A console stands on a machine's frame and carries its controls and a monitor. This part is its outer shell; two end plates welded inside will follow its profile. Datum: front lower left corner, x right, y back, z up.

1. Room: 382 wide, 378 deep.
2. A standing operator reads two gauges (case 102, bezel 121, 72 deep behind the panel) and presses three 22 mm buttons.
3. The monitor's stand rests at z 208, on four M4 screws at x 15 and 359, y 147 and 269. The monitor weighs 5.4 kg.
4. Its leads rise through a grommet for a 50 hole, at x 189.5, y 326.
5. A card holder on the front takes two M3 screws at x 87 and 291, z 96.
6. It is wiped with alcohol.

One sheet can make front, control slope, top and rear lip, so no seam runs across the working faces. I use 1.5 mm 316L, 379 wide, laser cut with all its holes and folded three times.

The front rises 132, then a slope of 30 degrees climbs to the level top at 208. The slope is (208 − 132) / sin 30° = 152 long, which takes a 121 bezel with 15 to spare above and below. The gauges sit 141 apart, leaving 20 between bezels; their holes are 103 for the 102 cases. The buttons stand in a column to their right, in 22.3 holes.

The stand's screws lie near both ends, so the end plates carry the monitor and the thin top hardly bends. Their 5.4 holes take pressed-in M4 nuts. A 20 mm lip stiffens the rear edge.

CAD program (CadQuery, mm):

```python
"""Console skin."""

import math
import cadquery as cq

CLEAR = {3: 3.4, 4: 4.5, 5: 5.5, 6: 6.6, 8: 9, 10: 11, 12: 12.5, 16: 16.5, 22: 22.3}  # holes for screws and panel threads
CLINCH_HOLE = {4: 5.4, 6: 8.7}
SHEET = 1.5
WIDTH = 914
FRAME_Z = 886
GROMMET_D = 50
DOOR_T = 20
CONSOLE_X, CONSOLE_D, CONSOLE_LIP, CONSOLE_H, SLOPE = 535, 376, 132, 208, 30
CONSOLE_W = WIDTH - CONSOLE_X
KNEE_Y = (CONSOLE_H - CONSOLE_LIP) / math.tan(math.radians(SLOPE))
CONSOLE_WAY = (CONSOLE_W / 2, CONSOLE_D - GROMMET_D)
GAUGES = [(77, 76), (218, 76)]  # from the console's left edge, and up the slope
GAUGE_CASE = 102
START_AT, STOP_AT, OFF_AT = (325, 124), (325, 78), (325, 28)
HOLDER_X = 724
WIDE_HOLDER_Z = 982
HOLDER_SCREW_X = 102
STAND_X = 722
STAND_Y = 133
STAND_W = 368
STAND_D = 150
STAND_SCREWS = [(s * (STAND_W / 2 - 12), y) for s in (-1, 1) for y in (14, STAND_D - 14)]

SLOPE_PLANE = cq.Plane(
    origin=(0, 0, CONSOLE_LIP),
    xDir=(1, 0, 0),
    normal=(0, -math.sin(math.radians(SLOPE)), math.cos(math.radians(SLOPE))),
)
TOP = cq.Workplane("XY", origin=(0, 0, CONSOLE_H))
FRONT = cq.Workplane("XZ")

# Bent sheet, seen from the side; inside radius one thickness
outer = [(CONSOLE_D, CONSOLE_H), (KNEE_Y, CONSOLE_H), (0, CONSOLE_LIP)]
inner = [
    (CONSOLE_D - SHEET, CONSOLE_H - SHEET),
    (KNEE_Y + SHEET * math.tan(math.radians(SLOPE / 2)), CONSOLE_H - SHEET),
    (SHEET, CONSOLE_LIP - SHEET * math.tan(math.radians((90 - SLOPE) / 2))),
]
path = [
    (CONSOLE_D, CONSOLE_H - DOOR_T),
    *outer,
    (0, 0),
    (SHEET, 0),
    *inner[::-1],
    (CONSOLE_D - SHEET, CONSOLE_H - DOOR_T),
]
skin = cq.Workplane("YZ").polyline(path).close().extrude(CONSOLE_W)
for corners, radius in ((outer, 2 * SHEET), (inner, SHEET)):
    for y, z in corners:
        skin = skin.edges(cq.selectors.NearestToPointSelector((CONSOLE_W / 2, y, z))).fillet(radius)

skin = (
    skin.copyWorkplane(cq.Workplane(SLOPE_PLANE))
    .pushPoints(GAUGES)
    .hole(GAUGE_CASE + 1, SHEET)
    .copyWorkplane(cq.Workplane(SLOPE_PLANE))
    .pushPoints([START_AT, STOP_AT, OFF_AT])
    .hole(CLEAR[22], SHEET)  # IEC 60947-5-1 D22
    .copyWorkplane(TOP)
    .pushPoints([(STAND_X - CONSOLE_X + x, STAND_Y + y) for x, y in STAND_SCREWS])
    .hole(CLINCH_HOLE[4])
    .copyWorkplane(FRONT)
    .pushPoints([(HOLDER_X - CONSOLE_X + s * HOLDER_SCREW_X, WIDE_HOLDER_Z - FRAME_Z) for s in (-1, 1)])
    .hole(CLEAR[3], SHEET)
    .copyWorkplane(TOP)
    .pushPoints([CONSOLE_WAY])
    .hole(GROMMET_D)  # leads of monitor, keyboard and mouse
)

result = skin
```
